Two driven wheels throw table tennis balls out of a barrel. Design one half of the barrel, carrying one motor. The same piece, turned half a turn about the barrel's axis, is to close it. Datum: barrel axis; z forward, x away from the parting plane.

- Balls: 40.0 to 40.6 mm, entering at z 48.7 from a 43 mm bore and leaving at z 120. They must meet the wheels centrally.
- Wheels: 50 mm across, 15 wide, centred on x 0, at z 72, y +44 and -44; up to 7,000 rpm. Each must come off with the barrel closed.
- Motor for the upper wheel: face at x 11, can 27.7 mm, boss 10 mm, two M2.5 threads 16 mm apart along z or y.
- Mounting face at z 48.7: screws of 2.9 mm at x 42, y ±14.
- Front socket: bore 49.3 mm, from z 110 on.
- A leaf spring, 6 mm wide, holds back the next ball. It is screwed on at x 30, z 98, and dips in behind the wheels' plane.
- 20,000 a year.

Since one piece has to serve as both halves, every joint is made to mate with its own copy. Above the axis sits a lug with a clear hole, below it a boss with a pilot hole. Turned over, each finds the other.

The bore narrows from 43.6 to 41.2 mm within 3 mm, so the largest ball has only 0.6 mm of play where the wheels grip it. From z 86 it flares to 45.2 mm, and the thrown ball leaves without touching. The muzzle is 49 mm outside and fits the front socket.

Windows in the barrel let both wheels in, and a further cut lets the other half's wheel come off sideways. The motor's plate is 2.5 mm thick, 1 mm from the wheel, and has a raised rim round the can that stiffens it. A foot takes the two mounting screws.

ABS is stiff and light enough here. The piece is moulded along x; only the foot's holes lie across and need a slide. The leaf's boss and window are on both halves, used on one.

The model, in build123d:

```python
"""Wheel carrier. Half of the barrel, on the +x side, with the plate for the upper motor; the other half is the same, turned over."""

import math
from build123d import *

WALL = 2.5
DRAFT = 0.6  # degrees, on deep walls and bosses
SLOPE = math.tan(math.radians(DRAFT))
BOSS_D = 6.6
PILOT_D = 2.3
CLEAR_D = 3.2
BORE = 43  # the bore that the balls come from
LUG_T = 3
LUG_BOSS = 9
MOUTH = 120
BARREL_R = 24.5
MUZZLE_R = 22.6
CARRIER_Z, CARRIER_BORE, CARRIER_R, FLARE_Z = 48.7, 41.2, 23.4, 86  # the narrow bore centres the ball on the wheels
CARRIER_SCREWS = [(42, y) for y in (-14, 14)]
WHEEL_Z = 72
WHEEL_D = 50
WHEEL_GAP = 38
WHEEL_Y = (WHEEL_D + WHEEL_GAP) / 2
MOTOR_X, PLATE_R = 11, 16.5
JOIN_Y, JOIN_Z = 28.4, 102
LEAF_X = 30
LEAF_Z = 98
LEAF_W = 6


def facing(origin, way):
    return Location(Plane(origin, z_dir=way))


def post(d, root, tip):
    """A drafted boss, or the core pin of a hole, along z; d is its diameter at the tip."""
    long = abs(tip - root)
    return Solid.make_cone(d / 2 + long * SLOPE, d / 2, long, Plane((0, 0, root), z_dir=(0, 0, tip - root)))


def pin(d, z0, z1):
    return Solid.make_cylinder(d / 2, abs(z1 - z0), Plane((0, 0, min(z0, z1))))


def block(x0, x1, y0, y1, z0, z1):
    return Solid.make_box(x1 - x0, y1 - y0, z1 - z0, Plane((x0, y0, z0)))


def turned(points, angle=360):
    """A section of (radius, z) points, revolved about z."""
    with BuildPart() as body:
        with BuildSketch(Plane.XZ):
            Polygon(*points, align=None)
        revolve(axis=Axis.Z, revolution_arc=angle)
    return body.part


def wheel_windows():
    with BuildPart() as windows:
        with BuildSketch(Plane.YZ):
            with Locations((0, WHEEL_Z)):
                Rectangle(2 * (WHEEL_Y + PLATE_R + 3), 2 * PLATE_R + 4)
        extrude(amount=MOTOR_X - WALL, taper=1)
    return windows.part


def motor_plate(inset):
    with BuildSketch(Plane.YZ) as plan:
        with Locations((WHEEL_Y, WHEEL_Z)):
            Circle(PLATE_R - inset)
            Rectangle(WHEEL_Y - 10, 2 * (PLATE_R - inset), align=(Align.MAX, Align.CENTER))
    return plan.sketch


def barrel_bore(grow=0):
    wall = [(BORE / 2 + 0.3, CARRIER_Z), (CARRIER_BORE / 2, CARRIER_Z + 3), (CARRIER_BORE / 2, FLARE_Z), (MUZZLE_R, MOUTH - 0.5), (MUZZLE_R + 0.5, MOUTH)]
    return turned([(0, CARRIER_Z), *[(r + grow, z) for r, z in wall], (0, MOUTH)])


DC_MOTOR_BOSS = 10  # boss round the shaft, diameter
DC_MOTOR_SCREWS = [-8, 8]  # threads in the motor's face from its middle, along y

lug_x, lug_y = CARRIER_SCREWS[-1][0] + 5, CARRIER_SCREWS[-1][1] + 5
with BuildPart() as carrier:
    add(turned([(0, CARRIER_Z), (CARRIER_R, CARRIER_Z), (CARRIER_R, FLARE_Z), (BARREL_R, MOUTH - 12), (BARREL_R, MOUTH - 0.5), (BARREL_R - 0.5, MOUTH), (0, MOUTH)], 180).rotate(Axis.Z, -90))
    add(wheel_windows(), mode=Mode.SUBTRACT)
    with BuildSketch(Plane.YZ.offset(MOTOR_X - WALL - 0.5)):  # the other half's wheel comes off this way
        with Locations((0.6 - WHEEL_GAP / 2, WHEEL_Z)):
            Rectangle(10, 2 * PLATE_R + 2, align=(Align.MAX, Align.CENTER))
    extrude(amount=9, taper=-1, mode=Mode.SUBTRACT)
    add(extrude(Pos(MOTOR_X - WALL, 0) * motor_plate(0), amount=12, dir=(1, 0, 0), taper=DRAFT, mode=Mode.PRIVATE)
        - extrude(Pos(MOTOR_X, 0) * motor_plate(2.3), amount=12, dir=(1, 0, 0), taper=-DRAFT, mode=Mode.PRIVATE))
    with BuildSketch(Plane.XY.offset(CARRIER_Z)) as lug:  # foot on the mounting face
        Polygon(*[(x, side * y) for side, row in ((-1, 1), (1, -1)) for x, y in ((12, lug_y + 1), (lug_x, lug_y))[::row]], align=None)
        fillet(lug.vertices().group_by(Axis.X)[-1], 4)
        with Locations(*CARRIER_SCREWS):
            Circle(CLEAR_D / 2, mode=Mode.SUBTRACT)
    extrude(amount=4)
    with Locations(Location((CARRIER_SCREWS[0][0], 0, CARRIER_Z + WALL), (0, DRAFT, 0))):
        add(block(-32, 10, -30, 30, 0, 3) - pin(2 * CARRIER_R, -1, 4).moved(Rot(0, -DRAFT, 0) * Pos(-CARRIER_SCREWS[0][0], 0)), mode=Mode.SUBTRACT)
    for y, high, hole in ((JOIN_Y, LUG_T, CLEAR_D), (-JOIN_Y, LUG_BOSS, PILOT_D)):  # these join the halves
        with BuildSketch(Plane.YZ):
            with Locations((y, JOIN_Z)):
                Circle(BOSS_D / 2)
                with Locations((-math.copysign(3.5, y), 0)):
                    Rectangle(7, 3)
                Circle(hole / 2, mode=Mode.SUBTRACT)
        extrude(amount=high, taper=DRAFT)
    with Locations(facing((0, 0, LEAF_Z), (1, 0, 0))):
        add(post(BOSS_D, 20, LEAF_X))
        add(post(PILOT_D, LEAF_X, CARRIER_R - 0.6), mode=Mode.SUBTRACT)
    add(barrel_bore(), mode=Mode.SUBTRACT)
    with BuildSketch(Plane.YZ.offset(20)):  # the retaining leaf dips in here
        with Locations((0, WHEEL_Z - 2)):
            RectangleRounded(LEAF_W + 1.2, 32, 1)
    extrude(amount=6, taper=-1, mode=Mode.SUBTRACT)
    with Locations(facing((MOTOR_X, WHEEL_Y, WHEEL_Z), (-1, 0, 0))):
        add(pin(DC_MOTOR_BOSS + 0.1, 0, WALL), mode=Mode.SUBTRACT)
    with Locations(*[facing((MOTOR_X, WHEEL_Y + y, WHEEL_Z), (-1, 0, 0)) for y in DC_MOTOR_SCREWS]):
        add(pin(2.8, 0, WALL), mode=Mode.SUBTRACT)

result = carrier.part
```
